The crossbar by which a pool cleaner is carried and lifted out of the water, wet hands included.

- It spans two handle legs. Each has a round socket, 38.2 across and 7 deep; the socket floors are 204 apart.
- Each socket floor is 2.6 thick and has two 3.9 holes, 13.5 to either side of the centre, for thread-forming screws 3.5 x 16. The screws must also stop it from turning.
- A 10 mm hole in the middle of each floor lets water in and out; the inside mustn't trap it.
- Load: 250 N upward by one hand in the middle.
- Chlorinated water and years of sun.
- 20,000 a year.

The section is the same from end to end, so the grip is an extruded ASA profile, sawn to 204 mm. A die costs far less than a mould with a long core, and ASA stands up to the sun.

It is a tube, 38 mm across with a 2.5 mm wall. Taken as a beam on two supports, 250 N in the middle gives 250 x 204 / 4 = 12.8 N m. With a section modulus of 2,320 mm³ that is 5.5 MPa, so the wall has ample reserve against a hard jerk.

Two screw ports run the whole length inside, 13.5 mm to either side of the centre, with 2.8 mm holes for the 3.5 mm screws. They save drilling for the screws, and two screws off the centre keep the grip from turning. The middle stays open from end to end, but the sockets' centre holes alone don't empty it: their lower edge is 5 mm below the centre and the bore's bottom 16.5 mm, so in a level grip they would leave water 11.5 mm deep, about 54 ml. Two 6 mm drain holes, drilled through the wall on the underside after sawing, let it out. They lie midway between the ports and 12 mm from each end, which is 2 mm clear of the sockets; the bending moment there is only 125 x 12 = 1.5 N m. The screws fit either way up, so the grip must be fitted with these holes down.

The model, in build123d:

```python
"""Grip."""

from build123d import *

CUT = Mode.SUBTRACT
ST35 = (3.5, 2.8, 3.9, 7.4)
GRIP_D = 38
GRIP_X = 102
GRIP_PORTS = 13.5
DRAIN_D, DRAIN_END = 6, 12  # the drain holes, and how far each lies from its end


def grip_section():
    """An extruded tube with two screw ports."""
    with BuildSketch() as section:
        Circle(GRIP_D / 2)
        Circle(GRIP_D / 2 - 2.5, mode=CUT)
        with GridLocations(2 * GRIP_PORTS, 0, 2, 1):
            Circle(3.8)
            Circle(ST35[1] / 2, mode=CUT)
    return section.sketch


with BuildPart() as grip:
    extrude(grip_section(), GRIP_X, both=True)
    # Drain holes through the underside, which is at -y
    with Locations(*(Location((0, -GRIP_D / 2, s * (GRIP_X - DRAIN_END)), (90, 0, 0)) for s in (-1, 1))):
        Cylinder(DRAIN_D / 2, 10, mode=CUT)

result = grip.part
```
